This is the left wall of a coffee brewer's head, the box that holds the hot tank's lid and carries the water bottle. Use y back from the cabinet's front and h up from the column's top.

The wall starts at y 32, beside the control panel. The head floor's 15 mm upstand lies inside its lower edge. The rear panel's inner face is at y 430.8, with screw holes at h 25 and 162.5, 9 mm in from the wall's outer face, for 4.2 mm tapping screws. The cover's underside is at h 174.5. A hook under the cover, 2.5 to 18.5 mm in from the outer face, slides in from the front and must catch at y 52; 1.5 mm is free above its nose there.

The wall takes 112 N down at y 133, while the column supports it only from y 235. The hook pulls up with 40 N. Heat and steam have to escape, yet water spilled on top must stay out. Outside, 12 mm is free. Yearly need: 2,000.

The wall has to be a beam and a vent at once. It is 1.2 mm 304 sheet, with the louvres formed on a turret punch and the flanges bent afterwards.

Nine louvres, 76 mm long, stand in three rows of three. They rise 8 mm outwards and open downwards, so air gets out while spills run over the hoods.

The bottle's moment at the column's front is 112 × 102 = 11.4 N·m. Even with three louvre slots taken out of the 172 mm depth, the stress stays under 3 MPa.

The cover rests on a 10 mm top flange. This flange starts only at y 52, so the hook can enter in front of it and slide under its edge. At 1.2 mm thick it leaves the hook 0.3 mm of play. A 15 mm rear flange has two 3.2 mm pilot holes for the rear panel's screws.

CAD program (FreeCAD, mm):

```python
"""Left head side. In (y, height above the column); the outer face is z = 0."""

import math

import FreeCAD as App
import Part
from FreeCAD import Vector

T = 1.2
HEAVY_T = 1.5
BEND = 2 * T
LIP = 15
LAND = 12
PILOT_D = 3.2
SCREW_EDGE = 9
DEPTH = 432
COLUMN_Z = 435
COVER_Z = 611
HEAD_W = 190
HEAD_Y = 32
COVER_LIP = 10
CATCH_Y = 52
HEAD_H = COVER_Z - HEAVY_T - COLUMN_Z
LOUVRE_L, LOUVRE_W, LOUVRE_H, LOUVRE_FIRST, LOUVRE_PITCH, LOUVRE_COUNT = 76, 20, 8, (156, 75), (96, 32), (3, 3)
REAR_SCREWS = [(side * (HEAD_W / 2 - SCREW_EDGE), z) for z in (25, HEAD_H - LAND) for side in (-1, 1)]


def flange(start, end, leg, t=T):
    """Bends a leg up from the edge start-end of a web that lies to the left of it."""
    origin = Vector(*start, 0)
    along = Vector(*end, 0) - origin
    left = Vector(-along.y, along.x, 0)
    left.normalize()

    def point(x, z):
        return origin + left * x + Vector(0, 0, z)

    def line(a, b):
        return Part.LineSegment(point(*a), point(*b)).toShape()

    def bend(a, b, r):
        middle = (-r * math.sqrt(0.5), 2 * t - r * math.sqrt(0.5))
        return Part.Arc(point(*a), point(*middle), point(*b)).toShape()

    profile = Part.Wire([
        line((-2 * t, leg), (-2 * t, 2 * t)),
        bend((-2 * t, 2 * t), (0, 0), 2 * t),
        line((0, 0), (0.5, 0)),
        line((0.5, 0), (0.5, t)),
        line((0.5, t), (0, t)),
        bend((0, t), (-t, 2 * t), t),
        line((-t, 2 * t), (-t, leg)),
        line((-t, leg), (-2 * t, leg)),
    ])
    return Part.Face(profile).extrude(along)


def prism(points, direction):
    return Part.Face(Part.makePolygon(points + points[:1])).extrude(direction)


def make_louvre():  # straight-ended hood of the turret's louvre tool
    ends = prism(
        [
            Vector(-LOUVRE_L / 2, -LOUVRE_W, 0),
            Vector(LOUVRE_L / 2, -LOUVRE_W, 0),
            Vector(LOUVRE_L / 2 - LOUVRE_H, -LOUVRE_W, -LOUVRE_H),
            Vector(-LOUVRE_L / 2 + LOUVRE_H, -LOUVRE_W, -LOUVRE_H),
        ],
        Vector(0, 2 * LOUVRE_W, 0),
    )
    hood = prism(
        [
            Vector(-LOUVRE_L / 2, -LOUVRE_W / 2, 0),
            Vector(-LOUVRE_L / 2, LOUVRE_W / 2, 0),
            Vector(-LOUVRE_L / 2, -LOUVRE_W / 2, -LOUVRE_H),
        ],
        Vector(LOUVRE_L, 0, 0),
    )
    return hood.common(ends)


web_x, web_y = DEPTH - T - BEND, HEAD_H - BEND

louvre = make_louvre()
hoods = [
    louvre.translated(Vector(LOUVRE_FIRST[0] + i * LOUVRE_PITCH[0], LOUVRE_FIRST[1] + j * LOUVRE_PITCH[1], 0))
    for i in range(LOUVRE_COUNT[0])
    for j in range(LOUVRE_COUNT[1])
]
pilots = [
    Part.makeCylinder(PILOT_D / 2, 8, Vector(DEPTH - T - 4, z, SCREW_EDGE), Vector(1, 0, 0))
    for _, z in REAR_SCREWS[::2]
]

side = Part.makeBox(web_x - HEAD_Y, web_y, T, Vector(HEAD_Y, 0, 0))
side = side.fuse([
    flange((web_x, 0), (web_x, web_y), LIP),
    flange((web_x, web_y), (CATCH_Y, web_y), COVER_LIP),
])
side = side.cut(pilots)
side = side.fuse(hoods)
side = side.cut([hood.translated(Vector(0, 0, T)) for hood in hoods])

result = side.removeSplitter()
Part.show(result)
```
